Trays roll across a vehicle's deck and must come to rest at its closed side. Two lanes lie side by side there; give me one part that closes both.

Four rail ends offer M5 threads, 45 and 685 mm to either side of the vehicle's middle, all 878 mm above the floor. The rails are 12 mm wide and their tops are at 886. Roller tops are at 869. The trays are 533 mm wide, run centred 335 mm to either side of the middle, and have straight sides 100 mm high. The guards beside the lanes end at 920, and nothing should rise above them here. Outward there is 30 mm of room.

At worst, two trays in contact, 150 kg together, arrive at 0.15 m/s. People lean on it and see it first, so it should look tidy. 60 a year.

One straight length of flat steel, 50 × 8 mm and 1,390 mm long, spans both lanes. It is sawn from S235 bar, drilled in a jig and powder-coated. Nothing has to be bent or welded. Sawn bar has sharp edges and corners, though, and people lean on them: all are ground to a radius of 1 mm before it is coated.

It stands from 870 to 920 mm: 1 mm above the roller tops and level with the guards. Its lower 16 mm, less the 1 mm rounding, bears on the rail ends. The four 5.5 mm holes are therefore only 8 mm above its lower edge, in line with the threads.

Two trays bring 0.5 × 150 × 0.15² = 1.7 J. As the bar bows, a tray's straight side touches it only at the two corners, 24 and 84 mm from the screws. The bar runs on past the inner screws, which stiffens it. I estimate 1.3 mm of give as the mean of the two corners, so the peak force is 2 × 1.7 J / 1.3 mm = 2.6 kN, half of it at each corner. At the farther corner that makes at most 1,300 N × 84 mm = 109 N m, or 205 MPa, against a yield of 235.

CAD program (OpenSCAD, mm):

```openscad
// Stop bar. Closes both lanes on the aisle side.
// x runs along it from the vehicle's middle; z = 0 is its mid-height, 895 above the floor.

$fn = 96;
eps = 0.01;

CLEAR_5 = 5.5;  // clearance hole for M5

BODY_L = 1400;
DECK_TUBE_W = 30;
LANE_RAIL_T = 12;
GUIDE_TOP = 920;
OUTER_RAIL_Y = (BODY_L - DECK_TUBE_W) / 2;
INNER_RAIL_Y = 45;
BAR_T = 8;
BAR_H = 50;
BAR_SCREW_Z = 878;
BAR_EDGE_R = 1;

BAR_L = 2 * OUTER_RAIL_Y + LANE_RAIL_T + 8;
BAR_SCREWS_Y = [for (s = [1, -1], y = [INNER_RAIL_Y, OUTER_RAIL_Y]) s * y];

// A ball that reaches its full radius along x, y and z.
module ball(r) {
    rotate_extrude()
        intersection() {
            circle(r);
            translate([0, -r]) square([r, 2 * r]);
        }
}

// A centred box with all its edges rounded.
module rounded_block(size, r) {
    hull()
        for (x = [-1, 1], y = [-1, 1], z = [-1, 1])
            translate([x * (size[0] / 2 - r), y * (size[1] / 2 - r), z * (size[2] / 2 - r)])
                ball(r);
}

// Holes along +y from each point, open at both ends.
module holes(points, d, depth) {
    for (p = points)
        translate(p)
            rotate([-90, 0, 0])
                translate([0, 0, -eps])
                    cylinder(d = d, h = depth + 2 * eps);
}

difference() {
    rounded_block([BAR_L, BAR_T, BAR_H], BAR_EDGE_R);  // people lean on it
    holes([for (x = BAR_SCREWS_Y) [x, -BAR_T / 2, BAR_SCREW_Z - GUIDE_TOP + BAR_H / 2]], CLEAR_5, BAR_T);
}
```
